- Closes a toy's gearbox from above and carries its circuit board; 100,000 a year.
- Datum (mm): split plane h 0 through all shafts, centre x 0, nose toward −y.
- Two motors, axes x ±8.5 along y: cans 20.1 across, 15.1 over flats, 25 long from y 8; boss 6.15 × 1.6; terminals at the rear.
- Two 2 mm shafts a side, across from the centre outward, at y −4 (turning, bearing out to x 18.9) and −13.95 (fixed, 18 long); wheels 16.9 across.
- Lower half: 35 wide, y −24.3 to 34.4; 2.2 screws at ±14.9, 4.6; 1.7 holes at ±9, −21.4.
- Toy's frame: 2.2 screws at x 0, y −27.3 and 37.4.
- Board underside h 13; 2 mm screws at ±13.5, −1; sockets along y −16.2, 14.2.
- Dome at x 17.5: h 13.8 at y 28, 8.1 at 34.4.
- Leaning pushes the turning shafts up with 50 N.

With the split through the shaft axes, every bearing is an open half-round and the part leaves a two-plate mould without slides. ABS is stiff enough and shrinks little, which keeps the gear centres true.

Over the gears the roof is at h 10, which leaves 0.35 mm above the wheels. Over the motors it is at 11.4. From y 28 the outline slopes down to 4.5 at the rear wall, because a level roof would meet the dome there. The slope cuts through the 1.2 mm roof at y 29.1, and behind that the motors lie open from above. That can stay: only their rear ends show, where nothing turns in the open, and the gears keep a whole roof ahead of the bulkhead.

A 1.3 mm bulkhead separates gears from motors, and its 6.25 mm seats locate the motors by their bosses. Two ribs per motor, cut to 20.3 mm, hold the can.

The turning shaft runs in 2.1 mm seats, and the fixed one is clamped in 2.0 mm. Two 1.6 mm pegs find the lower half's holes. Ears 1.7 mm thick take the frame's screws and carry the shafts' upward push. Two bosses hold the board, and two low walls back it at the middle of each row of sockets.

The part in CadQuery (millimetres):

```python
"""Upper gearbox half. z is counted from the toy's own zero: the split plane, h 0, lies at z 31."""

import math
import cadquery as cq

SIDES = (1, -1)  # right and left, seen from the front
WALL = 1.3
FINE_DRAFT = 0.6  # ribs, bores and pockets that locate
ROOT_R = 0.4  # at the foot of a boss
SCREW_HOLE = 2.4
SCREW_BOSS = 4.4
SMALL_PILOT = 1.6
SMALL_BOSS = 4.2
WELL_BORE = 4.8
MODULE = 0.5
PINION_TEETH = 8
WHEEL_TEETH = 32
CENTRES = MODULE * (PINION_TEETH + WHEEL_TEETH) / 2 - 0.05  # under load the play of the bores adds 0.15; the contact ratio is then 1.25
AXIS_Z, DRIVE_Y = 31, -4
MIDDLE_Y = DRIVE_Y - CENTRES
MOTOR_X, MOTOR_Y = 8.5, 8  # its axis and front face
MOTOR_D = 20.1
MOTOR_FLATS = 15.1
MOTOR_L = 25
MOTOR_BOSS = (6.15, 1.6)
CAN_PLAY, BOSS_PLAY, MOTOR_ROOM = 0.2, 0.1, 15.6  # the boss locates the motor; the room's width
SHAFT_D = 2
RUN_D = 2.1
GEAR_PIN_L = 18
CASE_HALF, CASE_Y = 17.5, (-24.3, MOTOR_Y + MOTOR_L + 0.1 + WALL)
CASE_RIB, INNER_SEAT, OUTER_SEAT = 0.8, 1.6, (17.2, 18.9)
GEAR_ROOF, MOTOR_ROOF, ROOF_SLOPE = 41, 42.4, [(28, 42.4), (CASE_Y[1], 35.5)]
CRADLES, TERMINAL_GAP = (11, 24), (3.3, 13.7)
EARS, EAR_T = (-27.3, 37.4), 1.7
CASE_SCREW, DOWEL = (14.9, 4.6), (9, -21.4)
SEAT_HALF = 2.4
BOARD_Y = -1
BOARD_Z = 44
BOARD_SCREW_X = 13.5
SOCKET_Y = 15.2


def about(middle, half):
    return middle - half, middle + half


def sided(side, span):
    return side * span[0], side * span[1]


def block(x, y, z, r=0):
    """A rib, wall or pocket over the spans x and y, which narrows by its draft from z[0] to z[1]."""
    outline = cq.Sketch().rect(abs(x[1] - x[0]), abs(y[1] - y[0]))
    if r:
        outline = outline.vertices().fillet(r).reset()
    plane = cq.Plane((sum(x) / 2, sum(y) / 2, z[0]), (1, 0, 0), (0, 0, z[1] - z[0]))
    return cq.Workplane(plane).placeSketch(outline).extrude(abs(z[1] - z[0]), taper=FINE_DRAFT)


def post(x, y, d, z, draft=FINE_DRAFT):
    """A boss or bore of diameter d at z[0], which narrows by its draft toward z[1]."""
    height = abs(z[1] - z[0])
    return cq.Solid.makeCone(
        d / 2,
        d / 2 - height * math.tan(math.radians(draft)),
        height,
        cq.Vector(x, y, z[0]),
        cq.Vector(0, 0, math.copysign(1, z[1] - z[0])),
    )


def boss(body, x, y, d, z):
    """A post that blends into the face it stands on."""
    body = body.union(post(x, y, d, z))
    return body.edges("%CIRCLE").edges(cq.selectors.NearestToPointSelector((x, y, z[0]))).fillet(ROOT_R)


def bore(body, x, y, d, z, draft, lead_in=0.3):
    """A hole from z[0] to z[1] with a chamfered mouth."""
    mouth = (z[0], z[0] + math.copysign(lead_in + 0.1, z[1] - z[0]))
    return body.cut(post(x, y, d, z, draft)).cut(post(x, y, d + 2 * lead_in, mouth, 45))


def seat(half, y, z, d=RUN_D):
    """The bearing of a cross shaft, which reaches half to each side."""
    return cq.Workplane("YZ", origin=(0, y, z)).circle(d / 2).extrude(half, both=True)


def terminal_gap(side, z):
    return block(sided(side, TERMINAL_GAP), (CASE_Y[1] - WALL - 0.2, CASE_Y[1] + 1), (AXIS_Z, z))


def case_half(way, gear_end, motor_end):
    """What both halves share, from the split up (way 1) or down (-1) to the outside of gear room and motor room."""
    front, rear = CASE_Y
    bulkhead = (MOTOR_Y - 0.1 - WALL, MOTOR_Y - 0.1)
    inside = (CASE_RIB, CASE_HALF - WALL)
    gear_floor, motor_floor = gear_end - way * 1.2, motor_end - way * 1.2
    half = block(about(0, CASE_HALF), CASE_Y, (AXIS_Z, motor_end), r=1.5)
    if gear_end != motor_end:
        half = half.cut(block(about(0, CASE_HALF + 1), (front - 1, bulkhead[0]), (motor_end, gear_end)))
    for side in SIDES:
        half = half.cut(block(sided(side, inside), (front + WALL, bulkhead[0]), (AXIS_Z, gear_floor), r=0.5))
        half = half.cut(
            block(sided(side, about(MOTOR_X, MOTOR_ROOM / 2)), (bulkhead[1], rear - WALL), (AXIS_Z, motor_floor), r=0.5)
        )
        half = half.cut(terminal_gap(side, motor_end + way))
        for y in CRADLES:
            half = half.union(
                block(sided(side, (0, CASE_HALF - 0.5)), about(y, 0.55), (motor_floor, AXIS_Z + way * 7.4))
            )
        for y in (DRIVE_Y, MIDDLE_Y):
            half = half.union(block(sided(side, OUTER_SEAT), about(y, SEAT_HALF), (AXIS_Z, gear_end)))
        half = half.union(post(side * CASE_SCREW[0], CASE_SCREW[1], SCREW_BOSS, (gear_floor, AXIS_Z)))
        half = half.union(post(side * DOWEL[0], DOWEL[1], SMALL_BOSS - 0.4, (gear_floor, AXIS_Z)))
        motor_face = cq.Plane((side * MOTOR_X, MOTOR_Y, AXIS_Z), (1, 0, 0), (0, 1, 0))
        flats = cq.Workplane(motor_face).rect(MOTOR_FLATS + CAN_PLAY, MOTOR_D + 1).extrude(MOTOR_L - 1)
        can = cq.Workplane(motor_face).circle((MOTOR_D + CAN_PLAY) / 2).extrude(MOTOR_L - 1).intersect(flats)
        motor_boss = cq.Workplane(motor_face).circle((MOTOR_BOSS[0] + BOSS_PLAY) / 2).extrude(-MOTOR_BOSS[1])
        half = half.cut(motor_boss).cut(can)
    for y in (DRIVE_Y, MIDDLE_Y):
        half = half.union(block(about(0, INNER_SEAT), about(y, SEAT_HALF - 0.4), (gear_floor, AXIS_Z)))
    half = half.cut(seat(OUTER_SEAT[1], DRIVE_Y, AXIS_Z))
    half = half.cut(seat(GEAR_PIN_L + 0.1, MIDDLE_Y, AXIS_Z, SHAFT_D))
    for y, wall in zip(EARS, (front + 0.6, rear - 0.6)):
        ear = (
            cq.Workplane("XY", origin=(0, 0, AXIS_Z))
            .moveTo(0, y)
            .circle(2.8)
            .extrude(way * EAR_T)
            .moveTo(0, (y + wall) / 2)
            .rect(5.6, abs(y - wall))
            .extrude(way * EAR_T)
            .moveTo(0, y)
            .circle(SCREW_HOLE / 2)
            .cutBlind(way * EAR_T)
        )
        half = half.union(ear)
    return half


def roof_slope():
    """Cuts the upper half back over the motors' rear ends, where the dome comes down."""
    (ay, az), (by, bz) = ROOF_SLOPE
    dy, dz = (by - ay) / 4, (bz - az) / 4
    a, b = (ay - dy, az - dz), (by + dy, bz + dz)
    return cq.Workplane("YZ").polyline([a, b, (b[0], a[1])]).close().extrude(CASE_HALF, both=True)


def make_upper_case():
    case = case_half(1, GEAR_ROOF, MOTOR_ROOF).cut(roof_slope())
    for side in SIDES:
        case = case.cut(post(side * CASE_SCREW[0], CASE_SCREW[1], SCREW_HOLE + 0.1, (AXIS_Z, GEAR_ROOF)))
        case = case.cut(post(side * CASE_SCREW[0], CASE_SCREW[1], WELL_BORE, (MOTOR_ROOF, GEAR_ROOF)))  # room for the screw's head
        case = case.union(post(side * DOWEL[0], DOWEL[1], SMALL_PILOT, (AXIS_Z, AXIS_Z - 2), draft=3))
        case = boss(case, side * BOARD_SCREW_X, BOARD_Y, SMALL_BOSS, (GEAR_ROOF, BOARD_Z))
        case = case.union(post(side * BOARD_SCREW_X, BOARD_Y, SMALL_BOSS, (GEAR_ROOF, GEAR_ROOF - 2.4)))
        case = bore(case, side * BOARD_SCREW_X, BOARD_Y, SMALL_PILOT, (BOARD_Z, GEAR_ROOF - 2.4), FINE_DRAFT)
        roof = MOTOR_ROOF if side > 0 else GEAR_ROOF
        case = case.union(block((-3, 3), about(BOARD_Y + side * SOCKET_Y, 0.6), (roof, BOARD_Z)))  # rests under the sockets
    return case


result = make_upper_case()
```
